A polypropylene floor plate collects leaked acid in a sump, and this outlet leads it to a waste hose.

- The plate's edge is 12 mm thick, with chamfers of 0.5 mm at the top and 1 mm at the underside. A plain socket, 9 mm across and 10 deep down to its 118° drill point, enters it at mid-thickness.
- The socket continues into the sump as a 7 mm bore, which must not be narrowed.
- Hose: 9 mm inside, 12 outside, pushed on by hand.
- Flow is by gravity only, with a few millimetres of head.
- The joint to the plate must be permanent and tight against acids.
- 300 a year.

The socket leaves 1.5 mm of plate above and below, too little for a thread round a 7 mm bore. The outlet is therefore welded in, which calls for the plate's own material, polypropylene. It is turned from bar.

The 7 mm bore runs straight through, level with the plate's, so no step dams the flow. The spigot is 8.95 across and 10 long and fills the socket as far as the drill point. There a groove stays open round the bore, 0.6 wide and 1 deep, and keeps a drop of acid. A flange 11.5 across and 3 thick stops it at the edge, gives the weld its seam, and stays inside the 12 mm thickness. It overhangs the edge's chamfers, by 0.25 at the top and 0.75 at the underside, where only 0.5 of flat edge is left below the socket. The seam must fill both gaps with polypropylene rod.

The tail is 12 long. Its neck is 9.2 across, a light fit in the hose. Halfway along, a ridge of 10.2 stretches the hose by 13 % and keeps it on. From there the tail tapers to 8.8, under the hose's bore, so that it starts by hand.

CAD program (build123d, mm):

```python
"""Basin barb. For a 9 x 12 hose; it is welded into the base, which is too thin for a thread round so wide a bore."""

from build123d import *

PILOT_PLAY = 0.05
OUTLET_D = 9
OUTLET_L = 10
OUTLET_BORE = 7
OUTLET_FLANGE = (11.5, 3)
OUTLET_TAIL = 12


def section(*points):
    """A half section (radius, z) to revolve about Z."""
    with BuildSketch(Plane.XZ) as half:
        Polygon(*points, align=None)
    return half.sketch


def basin_barb_outside():
    spigot, flange, neck, (_, t) = (OUTLET_D - PILOT_PLAY) / 2, OUTLET_FLANGE[0] / 2, OUTLET_D / 2 + 0.1, OUTLET_FLANGE
    middle = t + OUTLET_TAIL / 2
    return [(spigot - 0.3, -OUTLET_L), (spigot, 0.3 - OUTLET_L), (spigot, 0), (flange, 0), (flange, t), (neck, t), (neck, middle), (neck + 0.5, middle), (neck - 0.2, t + OUTLET_TAIL)]


outside = basin_barb_outside()
with BuildPart() as tail:
    revolve(section((OUTLET_BORE / 2, outside[0][1]), *outside, (OUTLET_BORE / 2, outside[-1][1])), Axis.Z)

result = tail.part
```
